- Closes the front and the rear of a guard over an air cylinder that drives a hot glue pump. The same part must fit both ends.
- Datum: middle of the panel's lower edge, on the cabinet top.
- The guard's side sheets have outer faces at ±68.5 mm. They bend into a roof at 227 mm with 8 mm outside radius. Their edges lie in one plane.
- At the front, a tube fitting with an M10 stem passes through, 57.5 mm left and 37 mm up. Its flange is 14 mm across.
- Warm air from the pump must escape. Slots may be at most 4 mm wide, and no other opening may exceed 12 mm.
- Yearly need: 600, indoors.

Since the side sheets already form the box, each end needs only a flat plate. It is laser-cut from 1.5 mm DC01 steel, welded along the sheets' edges and painted black.

The outline follows the guard: 137 x 227 mm, with 8 mm radii at the top corners.

Sixty slots of 31 x 3 mm stand in two columns of thirty. They open about 5,460 mm², or 18% of the panel, and stay under the 4 mm limit. At 6.3 mm pitch, 3.3 mm of metal remains between them. The columns end 43.5 mm from the middle, which leaves room for the fitting's flange.

The fitting takes a 10.5 mm hole. Both panels have it, so there is one part to cut and stock. On the rear panel it stays open, within the 12 mm limit.

The model, in CadQuery:

```python
"""Guard panel."""

import cadquery as cq

SHEET_T = 1.5
MELTER_TOP = 388
GUARD_X, GUARD_Y, GUARD_SIZE, GUARD_R = -688.5, 312, (137, 88, 227), 8
GUARD_SLOT = (31, 3)
GUARD_SLOT_X = 28
GUARD_SLOT_TOP = 213
GUARD_SLOT_PITCH = 6.3
GUARD_SLOTS = 30
ELBOW_AT = cq.Vector(-746, GUARD_Y - GUARD_SIZE[1] / 2, 425)

GUARD_PANEL_AT = cq.Vector(GUARD_X, GUARD_Y - GUARD_SIZE[1] / 2, MELTER_TOP)

panel = (
    cq.Workplane("XY")
    .box(GUARD_SIZE[0], SHEET_T, GUARD_SIZE[2], centered=(True, False, False))
    .edges("|Y and >Z")
    .fillet(GUARD_R)
)

slots = (
    cq.Workplane("XZ", origin=(0, 0, GUARD_SLOT_TOP - GUARD_SLOT_PITCH * (GUARD_SLOTS - 1) / 2))
    .rarray(2 * GUARD_SLOT_X, GUARD_SLOT_PITCH, 2, GUARD_SLOTS)
    .slot2D(*GUARD_SLOT)
    .extrude(-SHEET_T)
)

elbow_hole = (
    cq.Workplane("XZ", origin=(ELBOW_AT - GUARD_PANEL_AT).toTuple())
    .circle(10.5 / 2)
    .extrude(-SHEET_T)
)

result = panel.cut(slots).cut(elbow_hole)
```
